Inside an RF sensor, this part joins the centre pins of two coaxial jacks and carries 6.3 A at 13.56 MHz, or 12.6 A when all power is reflected. The pins are 3 mm in diameter and face each other on one axis, their tips 37.5 mm either side of the middle. Insulators with a 6.1 mm bore fill the central 62 mm. Retaining rings, DIN 6799 size 5 and 0.7 mm thick, must keep them there. One jack is already fitted when this part goes in sideways, which leaves 88.5 mm between its pin tip and the opposite wall. The joints to the pins must be permanent and open to inspection. It works in still, dry air, and 100 are wanted each year.

At 13.56 MHz the current runs in the outer 0.02 mm, so surface counts more than section. A 6 mm copper rod has about 4 milliohms over its length and loses under 0.7 W at 12.6 A. Silver plating keeps the surface conductive and easy to solder.

The rod is sawn, turned and drilled. At 83 mm it passes the 88.5 mm opening with 5.5 mm to spare, yet takes in 4 mm of each pin. The end sockets are 3.2 mm in diameter and 5 mm deep, a solder gap of 0.1 mm all round. A 2 mm cross hole, 3.5 mm from each end, feeds the solder, vents the flux and shows the fill.

Two grooves, 5 mm in diameter and 0.75 mm wide, start 31.1 mm from the middle, just outside the insulators.

The part in OpenSCAD (millimetres):

```openscad
// Conductor.

$fn = 96;
eps = 0.01;

rod_d = 6;
rod_l = 83;
socket_d = 3.2;
socket_l = 5;
chamfer = 0.5;
solder_hole = 2;
solder_at = rod_l / 2 - 3.5;
sleeve_l = 18;
spigot_l = 13;
clip_x = spigot_l + sleeve_l + 0.1;
clip_d = 11;
groove_d = 5;
groove_w = 0.75;

// A half section (r, z) revolved about z.
module turned(outline) {
    rotate_extrude() polygon(outline);
}

module make_tube(bore, outside, length) {
    difference() {
        cylinder(d = outside, h = length);
        translate([0, 0, -eps]) cylinder(d = bore, h = length + 2 * eps);
    }
}

module rod() {
    turned([
        [0, -rod_l / 2],
        [rod_d / 2 - chamfer, -rod_l / 2],
        [rod_d / 2, -rod_l / 2 + chamfer],
        [rod_d / 2, rod_l / 2 - chamfer],
        [rod_d / 2 - chamfer, rod_l / 2],
        [0, rod_l / 2]
    ]);
}

module end_cuts() {
    // socket for the jack's pin
    translate([0, 0, rod_l / 2])
        turned([
            [0, eps],
            [socket_d / 2, eps],
            [socket_d / 2, -socket_l],
            [0, -socket_l - 0.3 * socket_d]
        ]);
    // the cross hole feeds the solder, vents the flux and shows the fill
    translate([0, 0, solder_at])
        rotate([-90, 0, 0])
            cylinder(d = solder_hole, h = rod_d + 2, center = true);
    translate([0, 0, clip_x])
        make_tube(groove_d, clip_d, groove_w);
}

difference() {
    rod();
    end_cuts();
    mirror([0, 0, 1]) end_cuts();
}
```
